Design the leaning support that carries the two shoulder servos of a desktop robot arm, 300 a year. Taking its pivot as datum, it fits between the legs of a lower brace, 100 mm apart inside, whose 3.4 mm holes lie at the pivot and at eight places on a 19 mm circle, 25° either side of each quarter; screws come in from outside, and the inside can't be reached with a spanner. The servos' brackets present flat faces 33.5 mm beyond the pivot, centred 34 mm either side of the middle, each with four M3 threads on a 16 mm square, and the arm loads the pivot with about 3.2 N·m.

A U again suits the job: its web takes the servo brackets and its legs go between the lower brace's. It is laser-cut from 1.5 mm 5052-H32, bent twice and black anodised. The outer faces come to 99.4 mm, 0.3 mm clear on each side.

The servos sit close to the legs, so their moment passes almost straight into them and hardly twists the web. That is why 1.5 mm is enough.

Since no spanner fits inside, each leg takes three pressed-in M3 nuts in 4.2 mm holes: one at the pivot and two opposite each other on the 19 mm circle. The leg's remaining holes repeat the lower brace's pattern.

The web's outer face lies 33.5 mm from the pivot. Its 3.4 mm holes run in two rows 16 mm apart, mostly at 8 mm pitch. Eight hold the servo brackets and the rest are spare.

The model, in CadQuery:

```python
"""Upper brace."""

import math
import cadquery as cq

T = 1.5
M3_HOLE = 3.4
CLINCH_HOLE = 4.2
GRID = 8  # pitch of every servo and bracket pattern
END_HOLE_X = -36
BRACE_W, BRACE_SPAN, BRACE_PLAY = 30, 100, 0.3
BRACE_L = 77
LEAN_CIRCLE, LEAN_OFFSET = 19, 25
PAIR_Y = 34
SIDE_REACH = 7.5
END_FACE = SIDE_REACH - END_HOLE_X


def polar(length, angle):
    return (length * math.cos(math.radians(angle)), length * math.sin(math.radians(angle)))


BRACE_SCREWS = [(0, 0), *[polar(LEAN_CIRCLE / 2, a + LEAN_OFFSET) for a in (90, 270)]]
LEAN_HOLES = [polar(LEAN_CIRCLE / 2, k * 90 + s * LEAN_OFFSET) for k in range(4) for s in (-1, 1)]

reach = BRACE_L - END_FACE
height = BRACE_SPAN - 2 * BRACE_PLAY  # over the outer faces of the legs

# A round-ended block, hollowed to leave the web and two legs
brace = (
    cq.Workplane("XY", origin=(0, 0, -height / 2))
    .moveTo(0, -BRACE_W / 2)
    .lineTo(reach, -BRACE_W / 2)
    .lineTo(reach, BRACE_W / 2)
    .lineTo(0, BRACE_W / 2)
    .threePointArc((-BRACE_W / 2, 0), (0, -BRACE_W / 2))
    .close()
    .extrude(height)
    .edges("|Y and >X")
    .fillet(2 * T)
)
inside = (
    cq.Workplane("XY")
    .box(reach - T + BRACE_W, 2 * BRACE_W, height - 2 * T, centered=(False, True, True))
    .translate((-BRACE_W, 0, 0))
    .edges("|Y and >X")
    .fillet(T)
)
brace = brace.cut(inside)

# Each leg has a pivot hole, and eight holes that set the lean; some take clinch nuts
legs = cq.Workplane("XY", origin=(0, 0, -BRACE_SPAN / 2))
brace = brace.cut(legs.pushPoints(LEAN_HOLES).circle(M3_HOLE / 2).extrude(BRACE_SPAN))
brace = brace.cut(legs.pushPoints(BRACE_SCREWS).circle(CLINCH_HOLE / 2).extrude(BRACE_SPAN))

# Web holes
web_holes = [
    (x * GRID, s * (PAIR_Y - GRID) + k * GRID)
    for s in (-1, 1)
    for x in (-1, 1)
    for k in range(-2, 3)
]
web_holes += [(-GRID, 0), (GRID, 0)]
brace = brace.cut(
    cq.Workplane("YZ", origin=(reach - 2 * T, 0, 0))
    .pushPoints(web_holes)
    .circle(M3_HOLE / 2)
    .extrude(3 * T)
)

result = brace
```
